Sixty a year are needed of the housing that holds an arm prosthesis's battery and hangs in a 60.6 x 30.6 mm opening on top of the forearm, 30 to 90 mm behind the wrist, on M2.5 screws 25.8 and 93.2 mm behind the wrist, whose seats are 25.5 and 29 mm above the arm's axis. It takes two pouch cells of 52 x 34 x 6 mm, which may be 0.3 mm over size and swell by a tenth, and under a 30 mm wide lid a 52 x 26.2 mm circuit board, 21.4 mm above the axis, with three M2 screws 8.5 mm to one side, at 36.5, 47.5 and 56 mm. Three plugs from the sweaty forearm enter the board from below, 11 to 12 mm to the other side, at 39, 47 and 74 mm, and must stay apart from the cells. The cells' own plug enters the board from below on the screws' side, 10.6 mm from the middle, at 71.5 mm; with its socket it is 19.9 x 4.5 mm and reaches 8 mm under the board. The round room below has a radius of about 24 mm at its front end.

Cells and sweat have to be kept apart, so I make a closed tub with an eave along one side. The three outside plugs come up through windows in the eave and never enter the cell room.

The cells stand on edge. At worst they take 2 x 6.3 x 1.1 = 13.9 mm, so their room is 14 mm wide. A 0.8 mm partition keeps the pack's own plug and wires off them.

PETG printed on its floor suits this shape: above the floor's round corner the walls rise straight. That corner, the eave and the two tabs overhang and are printed on supports. Most walls are 1.8 mm, and the one under the eave is 1.2 mm. The lower outside corner has a 9 mm radius, which keeps it about 4 mm off the round forearm.

A hooded tab behind and a barred tab in front, each 2 mm thick at its screw, rest on the forearm's seats. Three bosses take inserts for the board and lid. A 2 mm weep hole in the front wall faces down when the arm hangs.

The model, in CadQuery:

```python
"""Module housing. A shut tub for the cells, hung in the shell by a hooded tab behind and a barred tab in front. The arm's three plugs go in under its eave, outside the tub."""

import cadquery as cq

CLEARANCE = {1.6: 1.8, 2: 2.4, 2.5: 2.9, 3: 3.4}
SUNK_HEAD = 2.24  # ISO 10642: head over thread diameter
INSERT_LENGTH = 4
SHELL_SCREW = 2.5
DRAIN_D = 2
MODULE_X, MODULE_W, MODULE_WALL = (-90, -30), 30, 1.8
MODULE_FLOOR, MODULE_RIM = -18.5, 21.4
HOOD_X, HOOD_W, HOOD_TOP, HOOD_SEAT = -97, 22, 35.5, 29
CATCH_W, CATCH_TOP, TAB_X, TAB_SEAT = 18, 31, -22.5, 25.5
TAB_T = 2
MODULE_SCREWS = [(-93.2, HOOD_SEAT), (-25.8, TAB_SEAT)]  # x, seat
LID_SCREWS = [(-56, 8.5), (-47.5, 8.5), (-36.5, 8.5)]
CELL_AT = (-60, -1.2)
CELL_ROOM = 14
PARTITION_T = 0.8
EAVE_Y = CELL_AT[1] - CELL_ROOM / 2 - 1.2  # the tub's side under the eave
PH_SOCKET = (17.9, 4.5, 6)
SH_SOCKET = (5, 2.9, 4.3)
HARNESS_SOCKET_AT = (-74, -11.9)
ELECTRODE_SOCKETS = [(-39, -11.1), (-47, -11.1)]
SIDE = "XZ"  # x along, z up; extruded both ways it gives a width


def across(x):
    """The plane across the arm at x: y to the right, z up, facing the fingers."""
    return cq.Workplane("YZ", origin=(x, 0, 0))


def level(z):
    """The level plane at height z."""
    return cq.Workplane("XY", origin=(0, 0, z))


def rounded(corners):
    """A sketch through corners (x, y) or (x, y, radius)."""
    points = [c[:2] for c in corners]
    sketch = cq.Sketch().polygon(points + points[:1])
    for x, y, r in (c for c in corners if len(c) > 2):
        sketch = sketch.reset().vertices(cq.selectors.NearestToPointSelector((x, y, 0))).fillet(r)
    return sketch.reset()


def sunk_hole(size, depth):
    """Room for a countersunk screw whose head lies flush with z = 0."""
    head, hole = SUNK_HEAD * size / 2, CLEARANCE[size] / 2
    return (
        cq.Workplane("XZ")
        .polyline([(0, 3), (head, 3), (head, 0), (hole, hole - head), (hole, -depth), (0, -depth)])
        .close()
        .revolve(360, (0, 0, 0), (0, 1, 0))
    )


def insert_hole(size, room=1):
    """The seat of a heat-set insert, with room for the screw's tip under it, from z = 0 down."""
    return cq.Workplane("XY").circle((size + 1) / 2).extrude(-INSERT_LENGTH - room)


rear, front = MODULE_X
half, middle, soffit = MODULE_W / 2, (rear + front) / 2, MODULE_RIM - MODULE_WALL
near, far = (CELL_AT[1] + side * CELL_ROOM / 2 for side in (-1, 1))

section = [(EAVE_Y, MODULE_FLOOR, 2), (half, MODULE_FLOOR, 9), (half, MODULE_RIM), (-half, MODULE_RIM), (-half, soffit), (EAVE_Y, soffit)]
housing = across(rear).placeSketch(rounded(section)).extrude(front - rear)
for x, wide, top in ((rear, HOOD_W, HOOD_SEAT + TAB_T), (front - MODULE_WALL, CATCH_W, TAB_SEAT + TAB_T)):
    housing = housing.union(
        across(x)
        .polyline([(-half, MODULE_RIM), (half, MODULE_RIM), (wide / 2, top), (-wide / 2, top)])
        .close()
        .extrude(MODULE_WALL)
    )
housing = housing.intersect(
    cq.Workplane("XY")
    .box(front - rear, MODULE_W + 0.2, 60, centered=(True, True, False))
    .edges("|Z")
    .fillet(2.5)
    .translate((middle, 0, MODULE_FLOOR))
)

inner, floor = half - MODULE_WALL, MODULE_FLOOR + MODULE_WALL
housing = housing.cut(
    across(rear + MODULE_WALL)
    .placeSketch(rounded([(near, floor, 0.8), (inner, floor, 7), (inner, 40), (-half, 40), (-half, MODULE_RIM), (near, MODULE_RIM)]))
    .extrude(front - rear - 2 * MODULE_WALL)
)

edge = rear + MODULE_WALL
housing = housing.union(
    level(HOOD_SEAT)
    .placeSketch(rounded([(edge, HOOD_W / 2), (HOOD_X, HOOD_W / 2, 5), (HOOD_X, -HOOD_W / 2, 5), (edge, -HOOD_W / 2)]))
    .extrude(HOOD_TOP - HOOD_SEAT)
)
# the hood follows the arm's curve
curve = (
    cq.Sketch()
    .push([(0, HOOD_TOP)])
    .rect(MODULE_W, 9)
    .reset()
    .push([(0, HOOD_TOP - 24)])
    .circle(24, mode="s")
    .reset()
)
housing = housing.cut(across(HOOD_X - 1).placeSketch(curve).extrude(12))
hollow = HOOD_W / 2 - 1.8
housing = housing.cut(
    level(HOOD_SEAT + TAB_T)
    .placeSketch(rounded([(edge + 1, hollow), (HOOD_X + 1.2, hollow, 3.5), (HOOD_X + 1.2, -hollow, 3.5), (edge + 1, -hollow)]))
    .extrude(8)
)

housing = housing.union(
    level(TAB_SEAT)
    .placeSketch(rounded([(front - 1, CATCH_W / 2), (TAB_X, CATCH_W / 2, 5), (TAB_X, -CATCH_W / 2, 5), (front - 1, -CATCH_W / 2)]))
    .extrude(TAB_T)
)
housing = housing.union(
    across(front - MODULE_WALL)
    .placeSketch(rounded([(-CATCH_W / 2, TAB_SEAT), (CATCH_W / 2, TAB_SEAT), (CATCH_W / 2, CATCH_TOP, 1.5), (-CATCH_W / 2, CATCH_TOP, 1.5)]))
    .extrude(3)
)
# the groove and the bevel along the bar
grooves = (
    cq.Sketch()
    .push([(front - 0.7, CATCH_TOP)])
    .rect(0.6, 2)
    .reset()
    .push([(front - MODULE_WALL + 3, CATCH_TOP)])
    .rect(1, 1, angle=45)
    .reset()
)
housing = housing.cut(cq.Workplane(SIDE).placeSketch(grooves).extrude(CATCH_W, both=True))

for x, seat in MODULE_SCREWS:
    housing = housing.cut(sunk_hole(SHELL_SCREW, TAB_T).translate((x, 0, seat + TAB_T)))

for x, y in LID_SCREWS:  # bosses for the lid
    housing = housing.union(
        across(x - 3)
        .polyline([(far, MODULE_RIM), (far, 14), (inner + 0.5, 6), (inner + 0.5, MODULE_RIM)])
        .close()
        .extrude(6)
    )
    housing = housing.cut(insert_hole(2).translate((x, y, MODULE_RIM)))

# a partition stands the cells upright, and keeps the pack's plug and wires off them
housing = housing.union(
    cq.Workplane("XY")
    .box(front - rear - 10, PARTITION_T, soffit - floor, centered=False)
    .translate((rear + 9, far, floor - 0.5))
)

# windows in the eave
for (x, _), (long, *_) in ((HARNESS_SOCKET_AT, PH_SOCKET), *((at, SH_SOCKET) for at in ELECTRODE_SOCKETS)):
    housing = housing.cut(level(soffit).center(x, EAVE_Y - half / 2).rect(long + 1, half).extrude(MODULE_WALL))

# a weep hole, which faces down on the hanging arm
housing = housing.cut(
    across(front)
    .center(far - DRAIN_D, floor + DRAIN_D / 2 + 0.2)
    .circle(DRAIN_D / 2)
    .extrude(-MODULE_WALL)
)

result = housing
```
